At the back of the cargo bay, the fuselage needs a frame that also serves two decks. The aft deck carries the autopilot and slides forward over this frame for service.

z is from the airframe's datum, x from the centreline.
- Shell, inside: about 227 mm wide, z 18 to 223; bond gap 0.1 mm. A strip 20 mm wide and 0.8 thick lies along the belly.
- Cargo floor: 3 mm thick, underside z 34, with 24 mm tabs at x ±30.
- Sliding deck: 104 mm wide, 3 mm thick, underside z 112. Nuts and studs hang to z 105 at x ±35 and must pass.
- A bracket 32 mm wide is bonded to the front face, z 96 to 112.
- Above z 158 the shell meets the centre wing over this frame. The centre wing's flange is bonded to the front face along the top, out to x ±66 and about 7 mm deep.
- On the left flank, the arming plug's holder (z 68 to 84) and the arming button (z 99 to 121) are bonded to the front face too.
- Landing pads push up under the shell at x ±75.

Loads at 3 g: 25 N from the floor, and about 72 N from each pad. Leads pass above the sliding deck. Yearly need: 60.

The two pads set the lower half. The frame is solid up to z 45, so their 72 N each enters a beam that is about 18 mm deep there and ties both flanks, and not the rim alone. The floor's tabs go through slots in that same beam, 0.2 mm larger than the tabs for epoxy.

A second bar crosses at z 92 to 118. It is cut down to z 112 over a width of 105 mm, which makes a sill for the sliding deck with 0.5 mm of play at each side. Two notches, 11 mm wide and down to z 104, let the hanging nuts through; 12 mm of bar remains under them. The bracket is bonded to this bar.

The rest is a 15 mm rim round open space, for leads and for the equipment that comes forward with the deck. A recess at the bottom clears the belly strip.

It is all flat work: 4 mm birch plywood, laser-cut and varnished except where it is bonded.

The part in CadQuery (millimetres):

```python
"""Rear frame."""

import math
import cadquery as cq

GLUE = 0.1
DRAFT = math.tan(math.radians(3))  # of formed halves, at their parting
PLY = 3
FRAME_PLY = 4
STRIP_W, STRIP_T = 20, 0.8  # strips behind the seams of formed halves
HULL = [(-597, 5, 92, 100, 96, 2, 2), (-594, 19, 84, 109, 96, 2, 2), (-585, 35, 76, 121, 97, 2, 2.1), (-565, 55, 66, 140, 98, 2, 2.3),
        (-530, 78, 56, 167, 100, 2.1, 2.5), (-480, 99, 45, 194, 102, 2.3, 2.8), (-420, 114, 36, 216, 105, 2.4, 3), (-350, 123, 28, 231, 108, 2.6, 3.2),
        (-270, 127, 21, 239, 110, 2.8, 3.4), (-190, 128, 17, 241, 110, 3, 3.5), (-60, 128, 15, 238, 110, 3, 3.5), (80, 124, 15, 231, 112, 3, 3.5),
        (200, 113, 17, 223, 114, 3, 3.3), (350, 92, 29, 212, 116, 2.8, 3), (500, 72, 44, 199, 116, 2.7, 2.8), (700, 54, 58, 180, 114, 2.6, 2.6),
        (900, 40, 68, 160, 112, 2.5, 2.5), (1010, 30, 76, 146, 111, 2.3, 2.3), (1050, 21, 85, 137, 111, 2.1, 2.1), (1068, 11, 97, 125, 111, 2, 2),
        (1073, 3, 107, 115, 111, 2, 2)]
HULL_WALL = 1.0
REAR_Y = 182
FRAME_RIM = 15
FLOOR_Z = 34
TAIL_DECK_Z = 112
TAIL_DECK_HALF = 52
TAB, TAB_X = 24, 30  # tabs of the decks in the frames
DAMPERS = (70, 80)


def eased(rows, count, sizes):
    """More rows, on curves that pass through the given ones and never overshoot them."""
    steps = [max(abs(v - u) for u, v in zip(a[:sizes], b[:sizes])) ** 0.6 for a, b in zip(rows, rows[1:])]
    rates = [[(v - u) / h for u, v in zip(a, b)] for a, b, h in zip(rows, rows[1:], steps)]
    slopes = [rates[0], *([2 * p * q / (p + q) if p * q > 0 else 0 for p, q in zip(a, b)] for a, b in zip(rates, rates[1:])), rates[-1]]
    out = []
    for i in range(count):
        s, k = i * sum(steps) / (count - 1), 0
        while k < len(steps) - 1 and s > steps[k]:
            s, k = s - steps[k], k + 1
        t, h = s / steps[k], steps[k]
        out.append(tuple((1 + 2 * t) * (1 - t) ** 2 * a + t * (1 - t) ** 2 * h * p + t * t * (3 - 2 * t) * b + t * t * (t - 1) * h * q
                         for a, b, p, q in zip(rows[k], rows[k + 1], slopes[k], slopes[k + 1])))
    return out


def quarter(fullness, count=7):
    """Evenly spaced points on a quarter of a superellipse, from its crown to its side."""
    fine = [(math.sin(k * math.pi / 400) ** (2 / fullness), math.cos(k * math.pi / 400) ** (2 / fullness)) for k in range(200)] + [(1, 0)]
    run = [0]
    for a, b in zip(fine, fine[1:]):
        run.append(run[-1] + math.dist(a, b))
    out = [fine[0]]
    for j in range(1, count):
        s = run[-1] * j / count
        i = sum(r <= s for r in run) - 1
        out.append(tuple(u + (v - u) * (s - run[i]) / (run[i + 1] - run[i]) for u, v in zip(fine[i], fine[i + 1])))
    return [*out, fine[-1]]


def half_section(back, belly, half, widest, above, below, draft):
    """Points from the back round the left side to the belly."""
    up = (back - belly).normalized()
    return [widest + cq.Vector(half * u, 0, 0) + (end - widest - up * (way * draft * half * u)) * v
            for end, way, points in ((back, 1, quarter(above)), (belly, -1, quarter(below)[-2::-1])) for u, v in points]


def sections(rows, count, draft=0):
    return [half_section(cq.Vector(0, y, z1), cq.Vector(0, y, z0), half, cq.Vector(0, y, mid), above, below, draft)
            for y, half, z0, z1, mid, above, below in eased(rows, count, 4)]


def inward(grid, wall):
    """The sections of the surface that lies one wall further in."""
    out = []
    for i, row in enumerate(grid):
        before, after = grid[max(i - 1, 0)], grid[min(i + 1, len(grid) - 1)]
        square = cq.Vector(1, 0, 0).cross(row[0] - row[-1]).normalized()
        rounds = [cq.Vector(1, 0, 0), *(b - a for a, b in zip(row, row[2:])), cq.Vector(-1, 0, 0)]
        normals = [t.cross(b - a).normalized() for t, a, b in zip(rounds, before, after)]
        flat = [n - square * n.dot(square) for n in normals]
        out.append([p - n * (wall / n.dot(n)) for p, n in zip(row, flat)])
    return out


def lofted(grid, draft=0):
    """The left half of a body through half sections."""
    wires = []
    for row in grid:
        up = (row[0] - row[-1]).normalized()
        ways = [(cq.Vector(1, 0, 0) - up * draft) * (row[1] - row[0]).Length, (cq.Vector(-1, 0, 0) - up * draft) * (row[-1] - row[-2]).Length]
        side = cq.Edge.makeSpline(row, ways, parameters=list(range(len(row))), scale=False)
        wires.append(cq.Wire.assembleEdges([side, cq.Edge.makeLine(row[-1], row[0])]))
    return cq.Solid.makeLoft(wires)


def inner_outline(half_body, y, thickness, count):
    """The left half of the outline that a flat frame at y may have in a shell, as points from the back to the belly."""
    sides = []
    for at in (y - thickness / 2, y + thickness / 2):
        cross_section = cq.Face.makePlane(900, 900, (0, at, 0), (0, 1, 0)).intersect(half_body)
        edge = max(cross_section.Edges(), key=lambda e: e.Length())  # the skin, not the parting
        points = [edge.positionAt(k / count) for k in range(count + 1)]
        sides.append([cq.Vector(p.x, p.z) for p in (points if points[0].z > points[-1].z else points[::-1])])
    middle = (sides[0][0] + sides[0][-1]) / 2
    return [min(pair, key=lambda p: (p - middle).Length) for pair in zip(*sides)]


def outline(points, rim=0):
    """The whole outline, drawn with arcs, or one that lies a rim further in."""
    middle = (points[0] + points[-1]) / 2
    half_x, half_z = max(p.x for p in points), (points[0].y - points[-1].y) / 2
    left = [middle + cq.Vector((p.x - middle.x) * (1 - rim / half_x), (p.y - middle.y) * (1 - rim / half_z)) for p in points]
    loop = [*left[::-1], *(cq.Vector(-p.x, p.y) for p in left[1:-1]), left[-1]]
    wire = cq.Workplane("XZ").moveTo(loop[0].x, loop[0].y)
    for a, b, c in zip(loop[::2], loop[1::2], loop[2::2]):
        if (b - a).cross((c - a).normalized()).Length > 0.002:
            wire = wire.threePointArc((b.x, b.y), (c.x, c.y))
        else:
            wire = wire.lineTo(c.x, c.y)
    return wire.close()


def frame(y, bars, slots=(), notches=()):
    """A plywood ring that fits the shell at y but is drawn about y = 0, with cross bars (from, to), slots for tabs at these heights and notches (x, foot, width, depth)"""
    shell = lofted(inward(sections(HULL, 40, DRAFT), HULL_WALL + GLUE)[1:-1], DRAFT)
    points = inner_outline(shell, y, FRAME_PLY, 32)
    ring = outline(points).extrude(FRAME_PLY / 2, both=True)

    opening = outline(points[::2], FRAME_RIM).extrude(FRAME_PLY, both=True)
    for z0, z1 in bars:
        opening = opening.cut(cq.Workplane("XZ").moveTo(0, (z0 + z1) / 2).rect(400, z1 - z0).extrude(2 * FRAME_PLY, both=True))
    ring = ring.cut(opening)

    # for the seam's strip
    seam, beside = points[-1], points[-2]
    half, floor = STRIP_W / 2 + 0.3, seam.y + STRIP_T + GLUE
    rise = (beside.y - seam.y) * half / beside.x
    ring = ring.cut(
        cq.Workplane("XZ")
        .polyline([(0, floor), (-half, floor + rise), (-half, floor - 5), (half, floor - 5), (half, floor + rise)])
        .close()
        .extrude(FRAME_PLY, both=True)
    )

    for x, z, width, depth in notches:
        ring = ring.cut(cq.Workplane("XZ").moveTo(x, z + depth / 2).rect(width, depth).extrude(FRAME_PLY, both=True))
    for z in slots:
        ring = ring.cut(
            cq.Workplane("XZ")
            .pushPoints([(-TAB_X, z + PLY / 2), (TAB_X, z + PLY / 2)])
            .rect(TAB + 2 * GLUE, PLY + 2 * GLUE)
            .extrude(FRAME_PLY, both=True)
        )
    return ring


ways = [(0, TAIL_DECK_Z, 2 * TAIL_DECK_HALF + 1, 10), *((way * DAMPERS[0] / 2, TAIL_DECK_Z - 8, 11, 10) for way in (1, -1))]  # for the deck and the dampers' nuts

result = frame(REAR_Y, [(0, FLOOR_Z + 11), (TAIL_DECK_Z - 20, TAIL_DECK_Z + 6)], [FLOOR_Z], notches=ways)
```
